- One of four posts by which a cold aluminium heat exchanger hangs on brackets inside a cabinet's back panel.
- The posts stand on the exchanger's flat back, in two rows 380 mm apart, 56 mm apart in each row. The wall behind them holds 14 bar and must not be pierced.
- From that wall to the bracket is 27.2 mm. An insulating spacer, 8 mm thick, 22 mm outside and 6.6 mm bore, fills the last part.
- An M6 × 25 stainless screw comes from outside, through 13.5 mm of washer, panel, bracket and spacer. The holes there are 6.6 mm.
- Loads: exchanger with its foam and fittings about 8 kg and pipework 3 kg, together 108 N down; the pipework's twist (29.4 N, 161 mm to one side of the posts' middle) adds 12.5 N sideways on each row.
- Cold, inside foam.
- 4800 a year.

Screw threads cannot go into the pressure wall, so each post brings its own. It is 6061 bar, faced and parted off, then welded to the exchanger's back.

- Length 19.2 mm: the 27.2 mm gap less the 8 mm spacer.
- Diameter 20 mm, just inside the spacer's 22 mm. This leaves 7 mm round the thread and a long weld. Even if one post carried all 108 N at the bracket, 27.2 mm out, the root would see 108 × 27.2 / 785 = 3.7 MPa.
- The screw enters by 25 − 13.5 = 11.5 mm, nearly twice its diameter, which suits a steel screw in aluminium. The thread is 13.5 mm deep, so the screw clamps before it bottoms.
- The 5 mm tapping hole ends, drill point included, 1.2 mm short of the weld face and so never reaches the pressure wall.
- All four are drilled and tapped in one jig after welding. Weld distortion then cannot use up the 0.3 mm that the screws have on each side in their holes.

The part in build123d (millimetres):

```python
"""Mounting post. Its origin is the middle of the face that meets the spacer; the weld face lies at z = -19.2."""

import math
from build123d import *

DEPTH = 432
SKIN = 0.8  # sheet of the back panel
BACK_Y = DEPTH / 2
INNER_Y = BACK_Y - SKIN
EDGE_BREAK, DRILL_POINT = 0.5, 118
PORT_Y = 144
FLANGE_T = 4
WET_LAYERS = 5
WET_GAP = 8
COLD_GAP = 5
PARTING = 1
CAP_SHEET = 6
LAYER_PITCH = WET_GAP + COLD_GAP + 2 * PARTING
CORE_DEPTH = (WET_LAYERS - 1) * LAYER_PITCH + WET_GAP + 2 * CAP_SHEET
CORE_BACK = PORT_Y + CORE_DEPTH / 2
POST_D = 20
POST_SPACER = 8
POST_LENGTH, POST_SCREW, POST_THREAD, POST_CORE = INNER_Y - FLANGE_T - POST_SPACER - CORE_BACK, 6, 13.5, (5, 16.5)
Z = Vector(0, 0, 1)
ON_FLOOR = (Align.CENTER, Align.CENTER, Align.MIN)
CUT = Mode.SUBTRACT


def pin(d, start, way, length, mode=Mode.ADD):
    """A round boss from start along way."""
    with Locations(Plane(start, z_dir=way)):
        Cylinder(d / 2, length, align=ON_FLOOR, mode=mode)


def drill(d, starts, way, depth):
    """Round holes from each start along way."""
    with Locations(*[Plane(start, z_dir=way) for start in starts]):
        Cylinder(d / 2, depth, align=ON_FLOOR, mode=CUT)


def blind_hole(d, depth):
    """A drilled hole down the z axis, which ends in the drill's point."""
    turned((0, 0), (d / 2, 0), (d / 2, -depth), (0, -depth - d / 2 / math.tan(math.radians(DRILL_POINT / 2))), mode=CUT)


def rims(part, *places):
    """The circular edges about z at these (diameter, z)."""
    return [edge for edge in part.edges().filter_by(GeomType.CIRCLE)
            if any(abs(2 * edge.radius - d) + (edge.arc_center - Z * z).length < 0.001 for d, z in places)]


def outline(points, plane=Plane.XY):
    with BuildSketch(plane) as sketch:
        with BuildLine():
            Polyline(*points, close=True)
        make_face()
    return sketch.sketch


def turned(*profile, mode=Mode.ADD):
    """Revolves (radius, z) corners about z."""
    revolve(outline(profile, Plane.XZ), Axis.Z, mode=mode)


with BuildPart() as part:
    pin(POST_D, (0, 0, 0), -Z, POST_LENGTH)
    blind_hole(*POST_CORE)
    drill(POST_SCREW, [(0, 0, 0)], -Z, POST_THREAD)
    chamfer(rims(part, (POST_D, 0), (POST_SCREW, 0)), EDGE_BREAK)

result = part.part
```
